- Closes the round service openings at the two ends of a robot wrist's tilt axis.
- Datum: the floor of a recess in the casting, 101 mm across and 2 mm deep. Inside it is an 82 mm opening.
- On one side a printed cable cartridge fills the opening up to 3 mm below the datum. Only the cap keeps it in. In its middle a cable hub, 26 mm across, turns with the wrist, its end 3.5 mm below the datum.
- On the other side a belt pulley turns, its end 6.5 mm below the datum.
- A 4 mm hole for a gauge pin, 45.5 mm from the axis, must be covered in use and free once the cap is off.
- Knocks from cartons; warehouse dust.
- The same cap should fit both sides: 400 a year.

Both sides can share one cap if its inner face stops 3 mm below the datum. There it touches the cartridge and holds it in, and clears the turning hub by 0.5 mm; on the other side it clears the pulley by 3.5 mm.

The cap is a solid disc, turned from a slice of 6061 bar and powder coated. The inner side, with its spigot, is masked: a coat of 0.06 to 0.1 mm would take up most or all of the spigot's 0.1 mm of play a side. Turning gives the step and the chamfered rim, which a flat laser-cut disc would lack, in two clampings, one for each face.

- The 81.8 mm spigot centres it in the opening, with a chamfer to find its way.
- The rim is 100 mm across and 3 mm thick. It covers the gauge hole and stands 1 mm proud of the casting, with a chamfered edge that cartons slide over.
- Three countersunk M3 screws on a 91 mm circle sit flush in the rim. They hold only the cap and, on one side, the cartridge, and three come out quickly when the axis has to be zeroed.

The model, in OpenSCAD:

```openscad
// Wrist cap.

$fn = 96;
eps = 0.01;

CLEARANCE = 3.4;  // M3
CAP = 100;
CAP_THICK = 3;
CAP_MOUTH = 82;
CAP_SPIGOT = 3;
CAP_PCD = 91;

module bolt_circle(diameter, count, first = 0) {
    for (k = [0 : count - 1])
        rotate([0, 0, first + 360 * k / count])
            translate([diameter / 2, 0, 0])
                children();
}

// Revolves (diameter, height) corners about z.
module turned(profile) {
    rotate_extrude()
        polygon([for (c = profile) [c[0] / 2, c[1]]]);
}

function countersink(size) = round((2.24 * size + 0.05) * 10) / 10;  // ISO 10642

module countersunk(size, hole, depth) {
    mouth = countersink(size);
    turned([
        [0, -depth - eps],
        [hole, -depth - eps],
        [hole, (hole - mouth) / 2],
        [mouth, 0],
        [mouth, eps],
        [0, eps]
    ]);
}

CAP_SECTION = [
    [0, CAP_THICK],
    [CAP - 1.6, CAP_THICK],
    [CAP, CAP_THICK - 0.8],
    [CAP, 0],
    [CAP_MOUTH - 0.2, 0],
    [CAP_MOUTH - 0.2, 0.5 - CAP_SPIGOT],
    [CAP_MOUTH - 1.2, -CAP_SPIGOT],
    [0, -CAP_SPIGOT]
];

module cap() {
    difference() {
        turned(CAP_SECTION, $fn = 360);
        translate([0, 0, CAP_THICK])
            bolt_circle(CAP_PCD, 3, 60)
                countersunk(3, CLEARANCE, CAP_THICK);
    }
}

cap();
```
